A robotic mower's battery bay opens downward, and this seal keeps rain, wet grass and hose water out between the bay and its screwed cover; 15,000 are needed a year. Measured from the centre of the bay's mouth, the seat is a flat step round an opening of 88 x 168 mm with 5 mm corners, reaching out to 100 x 180 mm, where a 0.8 mm radius runs into the wall. The cover is thin plastic on six screws and must not bow; it presses with the edge of an upright wall, 2.1 mm wide along the middle of the step, which stops 2.6 mm short of the seat.

The gap is fixed at 2.6 mm, so thickness sets the squeeze. At 4 mm the ring is compressed by 35 percent, which takes up unevenness in two moulded pieces. Solid rubber squeezed that far would bow the cover between its screws; closed-cell EPDM sponge yields easily and soaks up no water.

The ring is 5 mm wide on a 6 mm step. The 2.1 mm edge then has about 1.4 mm of foam on each side, so it still lands on the seal if the cover sits a little off. The outline is 99 x 179 mm, the window 89 x 169 mm, and the corners follow the step.

It is cut on a steel-rule die as a closed ring. A cord would need a joint, and the joint is where such a seal leaks first. The window's offcut is waste, which is cheap in sponge.

CAD program (CadQuery, mm):

```python
"""Cover gasket."""

import cadquery as cq

REBATE_W = 6
COVER_SEAL = (5, 4)
PACK_W = 84
PACK_L = 164
BAY_W = PACK_W + 4
BAY_L = PACK_L + 4
BAY_R = 5


def cover_seal_edges():
    """Width, length and corner radius of the gasket's outer and inner edge."""
    return [(BAY_W + g, BAY_L + g, BAY_R + g / 2) for g in (REBATE_W + COVER_SEAL[0], REBATE_W - COVER_SEAL[0])]


def rounded_plate(width, length, radius):
    return cq.Workplane("XY").rect(width, length).extrude(COVER_SEAL[1]).edges("|Z").fillet(radius)


outer, inner = cover_seal_edges()
gasket = rounded_plate(*outer).cut(rounded_plate(*inner))

result = gasket
```
